A robot's shoulder needs an axle from the front leg of its yoke, through the joint's centre, into a bevel gear on the far side. Distances run from that centre along the yaw axis. In front, a bearing 30 x 47 x 9 sits from 31 to 40 mm and carries up to 2.7 kN. The leg follows from 43 to 52 mm, with a 33 mm bore and six M3 threads on a 42.5 mm circle. Behind, the gear has a 30 mm recess whose floor is at 23 mm, and a 7 mm through hole open to the rear; end play is taken out by a shim ring 20 x 28 mm, about 0.5 mm thick, on that floor. Two side gears leave 34.8 mm of width at the centre. Yearly need: five.

The axle must keep the gear from tilting, so it fills the joint: 29.85 mm across between side gears that leave 34.8 mm. It is turned from 7075. Taken as a beam held at the gear alone, 2.7 kN at a lever of 58 mm gives 157 Nm, or about 60 MPa in the solid end. Aluminium is enough.

The front half is bored to 22 mm for weight and still sees only about 52 MPa. The rear 22.5 mm stays solid for an M6 thread, 11 mm deep; a screw through the gear draws the axle against the shim. Of class 12.9 and tightened to about 14 kN, it keeps that joint shut to 14 kN x 5.3 mm = 74 Nm, where 5.3 mm is the core radius of the 20 x 28 mm ring. That is less than half of the 157 Nm, so the gear can't hold the axle alone: the front leg must carry the other 83 Nm, which is 1.2 kN at a lever of 70 mm. The flange is therefore screwed down before the arm is loaded. The shank is 0.15 mm loose in the recess. A short cone leads it up to the 29.97 mm journal, so it enters the bearing easily. Then a 32.97 mm step backs the inner ring and pilots the leg, and a 50 mm flange takes the six M3 screws.

The part in FreeCAD (millimetres):

```python
"""Yaw axle."""

import math
import FreeCAD as App
import Part
from FreeCAD import Vector

PLAY, WIDE_PLAY = 0.03, 0.15  # off a pilot's diameter
SHIM = 0.5
LEAD = 0.3  # lead-in chamfer
THREAD_PITCH = {6: 1}
CLEARANCE = {3: 3.4}
UP, DOWN = Vector(0, 0, 1), Vector(0, 0, -1)

# Shoulder joint. Heights count from the joint's centre, along the neck
NECK_BEARING_BORE, NECK_BEARING_WIDTH = 30, 9
MODULE, TEETH = 2, 24
RECESS = 30  # in the driven bevel, for the shaft that enters it: here the yaw axle
PITCH_R = MODULE * TEETH / 2
BACK = PITCH_R + 2
NECK0 = PITCH_R + 7
NECK1 = NECK0 + NECK_BEARING_WIDTH
FLOOR = BACK - 3  # of the driven bevel's recess

AXLE_SCREW = 6
YOKE_IN = 43
YOKE_T = 9
YOKE_W = 50
YOKE_OUT = YOKE_IN + YOKE_T
YAW_CIRCLE = 42.5
YAW_PILOT = 33


def bolt_circle(diameter, count, z, first=0):
    """Points on a circle."""
    angles = [math.radians(first + k * 360 / count) for k in range(count)]
    return [Vector(diameter / 2 * math.cos(a), diameter / 2 * math.sin(a), z) for a in angles]


def revolved(corners):
    """Revolves (radius, height) corners about the Z axis."""
    points = [Vector(r, 0, z) for r, z in corners]
    section = Part.Face(Part.makePolygon(points + points[:1]))
    return section.revolve(Vector(0, 0, 0), Vector(0, 0, 1), 360)


def drilled(points, way, diameter, depth):
    return [Part.makeCylinder(diameter / 2, depth, p, way) for p in points]


def tapped(points, way, size, depth):
    """Threads at the major diameter; a blind one has its core drilled on past the tap."""
    pitch = THREAD_PITCH[size]
    return drilled(points, way, size, depth) + drilled(points, way, size - pitch, depth + 2.5 * pitch)


def make_yaw_axle():
    """From the yoke's front leg, toward +Z, through the joint's centre at Z = 0 into the bevel gear, toward -Z: it takes the tooth forces' bending, and backs the front bearing's inner ring."""
    top, end = YOKE_OUT + 4, SHIM - FLOOR
    pilot = (RECESS - WIDE_PLAY) / 2
    journal = (NECK_BEARING_BORE - PLAY) / 2
    yoke_pilot = (YAW_PILOT - PLAY) / 2
    flange = YOKE_W / 2
    bore = 22 / 2
    axle = revolved([
        (0, end),
        (pilot - LEAD, end), (pilot, end + LEAD),
        (pilot, NECK0 - 3), (journal, NECK0 - 1),
        (journal, NECK1),
        (yoke_pilot - LEAD, NECK1), (yoke_pilot, NECK1 + LEAD),
        (yoke_pilot, YOKE_OUT),
        (flange - LEAD, YOKE_OUT), (flange, YOKE_OUT + LEAD),
        (flange, top - LEAD), (flange - LEAD, top),
        (bore + LEAD, top), (bore, top - LEAD),
        (bore, 0), (0, 0),
    ])
    holes = tapped([Vector(0, 0, end)], UP, AXLE_SCREW, 11)
    holes += drilled(bolt_circle(YAW_CIRCLE, 6, top, 30), DOWN, CLEARANCE[3], 4)
    for hole in holes:
        axle = axle.cut(hole)
    return axle.removeSplitter()


result = make_yaw_axle()
Part.show(result)
```
